- Holds the pivot of a swinging wheel carrier above a robot's base plate. Each robot has one on either side; two a year.
- Datum: the base plate's top face, directly under the pivot. The axis is horizontal and 60.65 mm up.
- Pivot: an M8 bolt through a steel sleeve 82.5 mm long, which must be clamped so that it can't turn. The carrier swings ±4.2° on the sleeve.
- Base plate: four M6 holes, 48 mm apart along the axis and 30 mm across it, and two 6 mm dowels on the line under the axis, 48 mm apart.
- Towards the rear, a slot in the base plate begins 26 mm from the axis.
- Loads: the carrier's tyre, 112 mm outboard of the datum, pushes up with 270 N, and 60 N fore or aft when braking.
- Indoors, dry.

Two walls joined by a floor are a simple channel, so I laser-cut and fold it from 3.04 mm mild steel. The inside is as wide as the sleeve is long. The bolt pulls the walls onto the sleeve's ends and stops it from turning, so wear stays between sleeve and carrier.

The channel is 50 mm long. Its edge stays 1 mm short of the slot, and the whole floor is supported. The walls rise to 75.65 mm, 15 mm above the axis.

The tyre stands outboard, so the outer wall takes 270 × (0.5 + 112/85.5) = 489 N upwards. The floor bends along the line of the outer bolts, 18.8 mm away, where two bolt holes and a dowel hole leave 30.8 mm of its width: 489 × 18.8/(30.8 × 3.04²/6) = 194 MPa, 82% of the 235 MPa yield. Braking loads the walls edge-on. The outer one takes 60 × (0.5 + 112/85.5) = 109 N at the axis, which tips it and shifts 109 × 60.65/30 = 220 N from one outer bolt to the other. That bolt then holds 489/2 + 220 = 464 N, on half the floor: 464 × 18.8/(15.4 × 3.04²/6) = 368 MPa, well over the yield.

So the bracket as drawn is too thin for braking. It must be folded from 4.76 mm sheet, with the same inside width. The bolt then holds 457 N, 19.6 mm from the wall: 457 × 19.6/(15.4 × 4.76²/6) = 154 MPa, 66% of the yield. The thicker walls need a pivot bolt 110 mm long instead of 100 mm, to fill its nut.

Folding can shift holes, so the 8.1 mm pivot holes are drilled in line afterwards. The dowel holes are reamed with the base plate clamped on. Zinc plating protects the steel.

The model, in build123d:

```python
"""Pivot bracket."""

import math
from build123d import *

STRONG = 3.04
DECK = 6.35
CLEAR = {3: 3.4, 4: 4.5, 5: 5.5, 6: 6.6, 8: 9}  # clearance holes
DOWEL_D = 6
FLOOR_GAP = 55
DECK_Z = FLOOR_GAP
DECK_TOP = DECK_Z + DECK
END_PLAY = 0.2
PIVOT_Z = 122
PIVOT_TOP = 137
PIVOT_L, PIVOT_HOLES, PIVOT_HOLE_D = 50, (48, 30), 8.1
ROCKER_W = 74
BUSH_FLANGE_T = 1
SLEEVE_L = ROCKER_W + 2 * (STRONG + BUSH_FLANGE_T + END_PLAY)
UP = (0, 0, 1)


def both(size):
    return size, -size


def corners(width, length):
    return [(x, y) for x in both(width / 2) for y in both(length / 2)]


def folded(t, *middle):
    """Section of a folded sheet t thick, along the points of its middle; all folds are square."""
    points = [Vector(p) for p in middle]
    lefts = [Vector(UP).cross(b - a).normalized() * (t / 2) for a, b in zip(points, points[1:])]
    shifts = [lefts[0], *(a + b for a, b in zip(lefts, lefts[1:])), lefts[-1]]
    with BuildSketch() as section:
        Polygon(*(p - s for p, s in zip(points, shifts)), *[p + s for p, s in zip(points, shifts)][::-1], align=None)
        for p, a, b in zip(points[1:], lefts, lefts[1:]):
            inward = (a + b) * math.copysign(1, a.cross(b).Z)
            fillet(section.vertices().sort_by_distance(p + inward)[0], t)
            fillet(section.vertices().sort_by_distance(p - inward)[0], 2 * t)
    return section.sketch


PIVOT_DOWELS = [(x, 0) for x in both(PIVOT_HOLES[0] / 2)]


def channel(inside, floor, top):
    wall = (inside + STRONG) / 2
    return folded(STRONG, (-wall, top), (-wall, floor + STRONG / 2), (wall, floor + STRONG / 2), (wall, top))


with BuildPart() as bracket:
    extrude(Plane.XZ * channel(SLEEVE_L, 0, PIVOT_TOP - DECK_TOP), amount=PIVOT_L / 2, both=True)
    for d, holes in (CLEAR[6], corners(*PIVOT_HOLES)), (DOWEL_D, PIVOT_DOWELS):
        with Locations(holes):
            Hole(d / 2)
    with Locations(Pos(0, 0, PIVOT_Z - DECK_TOP) * Rot(0, 90, 0)):
        Hole(PIVOT_HOLE_D / 2)

result = bracket.part
```
